A locker cart stands over a delivery robot on four casters. Along each side, low down, a rail joins two legs and two casters. 80 a year.

Datum: the cart's middle; x outward, y along the cart, z from the floor; mm.
- Legs: 20 × 30 tube, centred at x 340, y ±226, welded on from above at z 188.
- Casters: stems at x 321, y ±213, up to 500 N each. Their seats are welded inside the rail's ends and close them. The twin wheels are 75 in diameter and 62 wide over both, trail 26, and swivel freely; the caster's top is at z 87.
- A guide bar, 20 high, bolts to the inner side with M5 at y −170, 0 and 170, z 160. Its back must lie at x 270.
- The rail should keep shoes away from the robot's wheels inside, and clear a 10 mm sill.
- Stay within x 360. Hands and ankles touch it.

Each caster's wheels touch down at most 39 mm from the leg along the cart, so the 500 N go almost straight up and the rail hardly bends. Its real work is to tie the legs, seat the guide bar and keep feet out. Folded 2 mm S235 does all three, and welds to the legs.

The section is an open channel: an outer wall from z 32 to 188, a top 82 mm wide, and an inner lip 60 mm deep with its face at x 270 for the bar. The legs land on the top close to the outer wall. At 32 mm the lower edge clears the sill by 22 and still stops a shoe.

The wheels swing on a radius of √(63.5² + 31²) = 71 mm, which reaches y 142. So from y 141 to each end the outer wall is cut away up to z 90, 15 mm over the wheels, with an 18 mm radius in the corner. The cut edges are broken before powder coating. That alone doesn't blunt the outer wall's four lower corners, two at y ±141 and z 32 and two at the rail's ends, y ±243 and z 90: left square, they would be points of 2 mm sheet at ankle height. So all four are rounded to a 10 mm radius.

CAD program (CadQuery, mm):

```python
"""Side rail. About the cart's middle; notched for the casters."""

import cadquery as cq

M5 = 5
CLEAR = {M5: 5.5}
CAB_FRONT = -212
CAB_REAR = 406
CAB_MID = (CAB_FRONT + CAB_REAR) / 2
RAIL_T, RAIL_X, RAIL_Z, RAIL_LIP, RAIL_FRONT, RAIL_NOTCH = 2, (270, 352), (32, 188), 60, -146, (-44, 90)
GUIDE_BAR_Z = 160
GUIDE_BAR_SCREWS = (-170, 0, 170)
SIDES = (1, -1)


def place(edge):
    """Where an edge lies, as its distance from the middle and its height."""
    center = edge.Center()
    return round(abs(center.y)), round(center.z)


(inner, outer), (low, top) = RAIL_X, RAIL_Z
half, notch = CAB_MID - RAIL_FRONT, CAB_MID - RAIL_NOTCH[0]

# bent sheet
rail = (
    cq.Workplane("XZ")
    .polyline([
        (outer, low),
        (outer, top),
        (inner, top),
        (inner, top - RAIL_LIP),
        (inner + RAIL_T, top - RAIL_LIP),
        (inner + RAIL_T, top - RAIL_T),
        (outer - RAIL_T, top - RAIL_T),
        (outer - RAIL_T, low),
    ])
    .close()
    .extrude(half, both=True)
    .edges("|Y").edges(">>Z[-2]").fillet(RAIL_T)
    .edges("|Y").edges(">Z").fillet(2 * RAIL_T)
)

# caster notches
notches = (
    cq.Workplane("YZ")
    .pushPoints([(way * half, low) for way in SIDES])
    .rect(2 * (half - notch), 2 * (RAIL_NOTCH[1] - low))
    .extrude(outer + 1)
)
tips = [(notch, low), (half, RAIL_NOTCH[1])]  # the outer wall's lower corners, at ankle height
rail = (
    rail.cut(notches)
    .edges("|X").filter(lambda e: place(e) in tips).fillet(10)
    .edges("|X").filter(lambda e: place(e) == (notch, RAIL_NOTCH[1])).fillet(18)
)

# guide bar screws
screws = (
    cq.Workplane("YZ", origin=(inner, 0, GUIDE_BAR_Z))
    .pushPoints([(y, 0) for y in GUIDE_BAR_SCREWS])
    .circle(CLEAR[M5] / 2)
    .extrude(RAIL_T)
)

result = rail.cut(screws)
```
